Subject: the restraint inside a soft finger, 10 a year.

Air at up to 125 kPa fills a rubber finger. Your part stops it from ballooning and makes it curl 110° toward its flat side, always in the same plane. It is cast into the rubber.

Datum: socket mouth x = 0, finger axis y = z = 0, back +z; mm. The finger is 18 wide, with a back of 9 radius and a flat side at z = -9. A steel plate closes it at x = -10, and the socket bonds to your part's back from there to x = -2.5. Bending is wanted from x = 6 to 51. A separate fingertip starts at x = 55.

Inside lie sensor legs reaching y = ±6.2, from z = -3.35 to 4.3. Outside, in the lower corners, others reach in to y = ±6, z = -6; their round ends, 4 across, are centred on y = ±7, z = -7. The rubber tolerates about 200% average stretch.

The part must hold its girth everywhere but lengthen on the back only. A cloth tube with cross slits does that: the hoops hold the girth, and an uncut strip on the flat side sets the plane of bending.

I use 0.3 mm nylon cloth, slit by laser, rolled and sewn. The tube runs from x = -10 to 55, with an 8.4 mm back radius that leaves 0.6 mm of skin. Its lower flanks curve inward, clear of the corner sensors.

Fifteen slits of 1.2 mm at 3 mm pitch leave 1.8 mm hoops. At 110° (1.92 rad) the crown, 15.25 mm from the strip, lengthens 29 mm. Each slit opens by just under 2 mm, an average stretch of 163%.

The strip is 6 mm wide, and the hoop ends lap across its whole width for sewing. Curled, a hoop carries about 0.125 × 8.4 × 5 = 5 N. The end at the socket is unslit, for bonding.

The model, in CadQuery:

```python
"""Finger sleeve."""

import math
import cadquery as cq

DIGIT_R = 9  # round back, flat palm side
ROOT = 10  # length of rubber inside the socket
LEAD = 6  # straight length from the socket to the first band
BAND_PITCH = 3
TIP_RUN = 22  # straight length beyond the last band
TIP = 18  # the smooth fingertip is a second pour here
FINGER_BANDS = 15
FABRIC = 0.3
SLEEVE_R = 8.4
SLEEVE_PAST = TIP_RUN - TIP  # beyond the last band; it runs from the root plate to the fingertip
SLIT = 1.2  # the rubber in the slits takes the whole stretch of the digit's back
STRIP_W, STRIP_Z = 6, 7  # the hoops lap by the strip's whole width; its underside below the finger's axis
STRIP_R, FLANK_R, FLANK_FLAT = 1.5, 4.6, 0.6  # from the strip up to the round back


def polar(centre, r, degrees):
    a = math.radians(degrees)
    return centre[0] + r * math.cos(a), centre[1] + r * math.sin(a)


def band_x(bands):
    return LEAD + bands * BAND_PITCH


def hoop_arcs(lift=0.0):
    """Centre, outer radius and angles of the three arcs of half a hoop, from the strip up; the inner margin is lifted."""
    first = (STRIP_W / 2, STRIP_R - STRIP_Z + lift)
    second = (SLEEVE_R - FLANK_R, -FLANK_FLAT)
    dx, dy = second[0] - first[0], second[1] - first[1]
    slope = math.degrees(math.atan2(dy, dx) + math.asin((STRIP_R - FLANK_R) / math.hypot(dx, dy)))
    return [(first, STRIP_R, -90, slope - 90), (second, FLANK_R, slope - 90, 0), ((0, 0), SLEEVE_R, 0, 90)]


def half_hoop(lift, length):
    """From the far edge of the lap round to the crown."""
    arcs = hoop_arcs(lift)
    s = cq.Workplane("YZ", origin=(-ROOT, 0, 0)).moveTo(-STRIP_W / 2, lift - STRIP_Z)
    for centre, r, a0, a1 in arcs:
        s = s.lineTo(*polar(centre, r, a0))
        s = s.threePointArc(polar(centre, r, (a0 + a1) / 2), polar(centre, r, a1))
    for centre, r, a0, a1 in reversed(arcs):
        s = s.lineTo(*polar(centre, r - FABRIC, a1))
        s = s.threePointArc(polar(centre, r - FABRIC, (a0 + a1) / 2), polar(centre, r - FABRIC, a0))
    return s.lineTo(-STRIP_W / 2, lift + FABRIC - STRIP_Z).close().extrude(length)


def sleeve(bands):
    """A tube of cloth, slit into hoops whose ends lap across the strip and are sewn to it. The slits run out through those ends"""
    length = ROOT + band_x(bands) + SLEEVE_PAST
    cloth = half_hoop(FABRIC, length).mirror("XZ").union(half_hoop(0, length))
    slit = (
        cq.Workplane("YZ")
        .rect(2 * DIGIT_R, 2 * DIGIT_R)
        .center(0, -STRIP_Z)
        .rect(STRIP_W, 2 * FABRIC)
        .extrude(SLIT / 2, both=True)
    )
    for k in range(bands):
        cloth = cloth.cut(slit.translate((band_x(k + 0.5), 0, 0)))
    return cloth


result = sleeve(FINGER_BANDS)
```
